The two largest joints of a robot arm each need a holder for a frameless motor. All depths are behind the face of the gear housing it bolts to, which offers an 89 mm bore, 3.5 mm deep, and five M3 threads on a 97 mm circle. The stator is 85 mm across; its laminations lie between 6.5 and 20 mm and its windings end at 26.4 mm. The rotor's rear bearing, 26 mm outside and 5 mm wide, starts at 27 mm and is pushed forward by a wave spring that needs 1 mm. A 69 mm brake bolts on behind at 31 mm with three M3 screws on a 62 mm circle, and has a 30 mm recess, 3.5 mm deep, in its front. The air gap is 0.5 mm. Motor wires must get out to the rear, and the whole thing passes through a 108 mm bore. The brake's 2.4 N m is the largest torque. Yearly need: 200.

Torque is small here; alignment and heat decide. The rotor runs with a 0.5 mm gap, so the spigot and the bearing seat are turned true to each other within 0.02 mm. 6061 conducts heat well and is cheap to turn at 200 a year.

The cup is 90 mm outside. The stator is bonded into an 85.06 mm bore and rests on a 1 mm ledge under its laminations. Eight grooves, 1.5 mm wide and 1 mm deep at 3 mm pitch, add two thirds to the surface where they run, and still leave about 1.5 mm of wall.

The rear wall is 4 mm thick and threaded for the brake. The bearing seat runs through it into a boss that stands 3 mm out behind. That boss holds the wave spring and also centres the brake in its recess. Two 5 mm holes let the wires out.

The front flange is 3 mm thick and 104 mm across, so it passes the 108 mm bore.

The part in build123d (millimetres):

```python
"""Motor housing 85. A ribbed cup: stator inside, brake behind.

The gear housing's face lies at z = -9, and depths behind it run toward -z.
"""

from typing import NamedTuple
from build123d import *

class Bolts(NamedTuple):
    """A circle of screws or pins: its radius, their diameter, their angles and their length."""

    radius: float
    d: float
    angles: tuple
    length: float = 0


def around(count, first=0):
    return tuple((first + 360 * k / count) % 360 for k in range(count))


SLIP = 0.02
CENTRE_PLAY = 0.003
BOND = 0.03
LEAD_IN = 0.3
CLEAR = {2: 2.4, 2.5: 2.9, 3: 3.4, 4: 4.5, 5: 5.5, 6: 6.6}  # ISO 273 medium
PIN_D = 3
SEAT = 9


class Drive(NamedTuple):
    gear: int  # strain wave gear size
    spline_r: float
    spline_z: tuple
    spline_bolts: Bolts
    spline_pins: Bolts | None
    cup_r: float
    cup_face: float
    boss: tuple  # the flexspline's boss: radius, bore radius, thickness
    cup_bolts: Bolts
    cup_pins: Bolts | None
    cam_press: float  # the wave generator's interference, on the radius
    motor: int
    stator_r: float
    stator_z: tuple
    stack_z: tuple  # the laminations
    gap_r: float
    hub_r: float
    floor: float  # the motor housing's rear wall, inside and outside
    back: float
    flange_bolts: Bolts
    lead_holes: Bolts  # for the phases, and for the Hall sensors and the winding's thermistor
    brake: tuple  # radius, length
    brake_bolts: Bolts
    bearing: tuple  # bore radius, outer radius, width
    plate_t: float
    tube_r: float
    tube_seal: tuple  # outer radius, width
    bundle_r: float  # the bore of its grommets
    encoder_r: float
    sensor_z: tuple  # the spokes
    window_r: tuple
    spoke_w: float


LARGE = Drive(
    gear=25, spline_r=42.5, spline_z=(-2, 8), spline_bolts=Bolts(37.5, 4, around(12), 18), spline_pins=Bolts(37.5, PIN_D, around(4, 15)), cup_r=30.7, cup_face=32,
    boss=(20, 10, 3), cup_bolts=Bolts(15, 6, around(8, 22.5), 12), cup_pins=Bolts(16.5, PIN_D, around(4, 45)), cam_press=0.02,
    motor=85, stator_r=42.5, stator_z=(-35.4, -9), stack_z=(-29, -15.5), gap_r=30.5, hub_r=26, floor=-36, back=-40,
    flange_bolts=Bolts(48.5, 3, around(5, 45), 8), lead_holes=Bolts(38, 5, (70, 90)), brake=(34.5, 18), brake_bolts=Bolts(31, 3, around(3), 25),
    bearing=(8.5, 13, 5), plate_t=2, tube_r=6, tube_seal=(8, 3), bundle_r=2.5, encoder_r=12, sensor_z=(38, 43), window_r=(21, 38), spoke_w=10,
)
SMALL = Drive(
    gear=17, spline_r=30, spline_z=(-20.7, -15.7), spline_bolts=Bolts(27, 3, around(8, 22.5), 10), spline_pins=None, cup_r=21.2, cup_face=-8.2,
    boss=(13.5, 5.5, 3), cup_bolts=Bolts(9.75, 4, around(8, 22.5), 8), cup_pins=None, cam_press=0.015,
    motor=50, stator_r=25, stator_z=(-39.1, -22.7), stack_z=(-35, -26.5), gap_r=17.5, hub_r=15, floor=-39.5, back=-42,
    flange_bolts=Bolts(37.2, 2.5, around(12, 255), 10), lead_holes=Bolts(21, 4, (90, 72)), brake=(16, 12), brake_bolts=Bolts(13.7, 2, around(3, 30), 12),
    bearing=(6, 9, 4), plate_t=1.5, tube_r=4, tube_seal=(5.5, 2.5), bundle_r=2, encoder_r=7.5, sensor_z=(-6.3, -2.4), window_r=(13.5, 19.5), spoke_w=5,
)
LIP_T = 0.8
SPRING_ROOM = 1
MOTOR_FLANGE_T, MOTOR_WALL, MOTOR_SPIGOT, RIB_PITCH, RIB_GROOVE, RIB_DEPTH = 3, 2.5, 2, 3, 1.5, 1
DOWN = (Align.CENTER, Align.CENTER, Align.MAX)


def section(*corners):
    """The half section of a round piece, from corners (r, z) or (r, z, chamfer)."""
    points = []
    for k, (r, z, *chamfer) in enumerate(corners):
        here, beside = Vector(r, z), (corners[k - 1], corners[(k + 1) % len(corners)])
        points += [here + (Vector(*other[:2]) - here).normalized() * chamfer[0] for other in beside] if chamfer else [here]
    with BuildSketch(Plane.XZ) as sketch:
        with BuildLine():
            Polyline(*points, close=True)
        make_face()
    return sketch.sketch


def annulus(r0, r1, z0, z1):
    return section((r0, z0), (r1, z0), (r1, z1), (r0, z1))


def axial(bolts, z, way=1):
    """Places on a face that looks along +z (way 1) or -z."""
    return [Rot(0, 0, a) * Pos(bolts.radius, 0, z) * Rot(0 if way > 0 else 180, 0, 0) for a in bolts.angles]


def drill(places, d, depth, above=0):
    with Locations(*[place * Pos(0, 0, above) for place in places]):
        Cylinder(d / 2, depth + above, align=DOWN, mode=Mode.SUBTRACT)


def rear_bearing_z(drive):
    return drive.back + LIP_T + SPRING_ROOM if drive is SMALL else drive.floor - drive.bearing[2]


def stator_seat(drive, mouth):
    """The bore that takes a stator, from its mouth to the floor."""
    r, head = drive.stator_r + BOND, drive.stator_r - 1
    return (r, mouth, LEAD_IN), (r, drive.stack_z[0]), (head, drive.stack_z[0]), (head, drive.floor)


def rib_grooves(drive):
    first = drive.back + 2
    return [first + k * RIB_PITCH for k in range(int((-SEAT - MOTOR_FLANGE_T - 2 - first) / RIB_PITCH))]


drive = LARGE

spigot, flange_r, can_r = drive.spline_r + MOTOR_SPIGOT - CENTRE_PLAY, drive.flange_bolts.radius + 3.5, drive.stator_r + MOTOR_WALL
seat_r, seat = drive.bearing[1], rear_bearing_z(drive) - SPRING_ROOM
with BuildPart() as housing:
    revolve(section(
        *stator_seat(drive, 3 - SEAT), (seat_r, drive.floor, LEAD_IN), (seat_r, seat), (seat_r - 2, seat), (seat_r - 2, seat - 1),
        (seat_r + 2 - SLIP, seat - 1, LEAD_IN), (seat_r + 2 - SLIP, drive.back), (can_r, drive.back, 0.5), (can_r, -SEAT - MOTOR_FLANGE_T),
        (flange_r, -SEAT - MOTOR_FLANGE_T), (flange_r, -SEAT), (spigot, -SEAT), (spigot, 3 - SEAT, LEAD_IN)))
    for z in rib_grooves(drive):
        revolve(annulus(can_r - RIB_DEPTH, can_r, z, z + RIB_GROOVE), mode=Mode.SUBTRACT)
    drill(axial(drive.flange_bolts, -SEAT), CLEAR[drive.flange_bolts.d], MOTOR_FLANGE_T)
    for holes in (drive.brake_bolts, drive.lead_holes):
        drill(axial(holes, drive.back, -1), holes.d, drive.floor - drive.back)

result = housing.part
```
